Across a cryopump's inlet hangs a baffle of concentric rings at 80 K. It freezes water vapour and stops room radiation from shining straight up onto colder panels, yet other gases must pass easily. You have the third ring from the centre.

The datum is the underside of a flat copper cross with four arms, each 10 mm wide. The ring is brazed to all four. The next ring inwards has its outer edge at 45.5 mm radius, level with the datum. The next one outwards has its inner edge at 58.5 mm radius, 16 mm below the datum. The gate valve's face is 18.5 mm below; stay at least 1 mm clear of it.

The ring may receive 2.5 W and should be within a few kelvin of the arms all round. It will be nickel plated with the baffle. We need 300 a year.

A sloping cone does both jobs: it shades everything above it, and gas slips between it and its neighbours. This one rises from 45 to 58 mm radius over 16 mm.

Flat lips widen it to 43.5 mm inside and 60.5 mm outside. Seen from below it overlaps each neighbour by 2 mm, so no straight vertical path is left. The outer lip also gives a flat, about 1.5 mm wide, that is brazed to the arms. The inner one gives the spinning clamp a hold.

OFHC copper 0.61 mm thick is enough. Heat travels about 41 mm round to an arm, and 2.5 W shared among eight such paths warms the farthest point by about 1 K.

It is spun and trimmed, with 2 mm bends. Its lowest point is 16.6 mm under the cross, 1.9 mm clear of the valve's face.

The model, in build123d:

```python
"""Louver ring C, the way up it hangs. Z = 0 is 16 mm below the underside of the cross."""

from build123d import *

LOUVER_H = 16
LOUVER_PITCH = 15
LOUVER_T = 0.61
LOUVER_LIP = 2.5


def louver_form(n):  # the inner lip is for the spinning clamp
    r = n * LOUVER_PITCH
    return [(r - 1.5, 0), (r, 0), (r + LOUVER_PITCH - 2, LOUVER_H), (r + LOUVER_PITCH - 2 + LOUVER_LIP, LOUVER_H)]


def mandrel(form, corner):
    with BuildLine() as line:
        FilletPolyline(*form, radius=corner)
    return line.wire()


def spun(form, corner, thickness, side=Side.RIGHT):
    path = mandrel(form, corner)
    other = path.offset_2d(thickness, side=side, closed=False)
    with BuildPart() as piece:
        with BuildSketch(Plane.XZ):
            with BuildLine():
                add([path, other])
                for end in (path @ 0, path @ 1):
                    Line(end, other.vertices().sort_by_distance(end)[0])
            make_face()
        revolve(axis=Axis.Z)
    return piece.part


n = 3

result = spun(louver_form(n), 2, LOUVER_T)
```
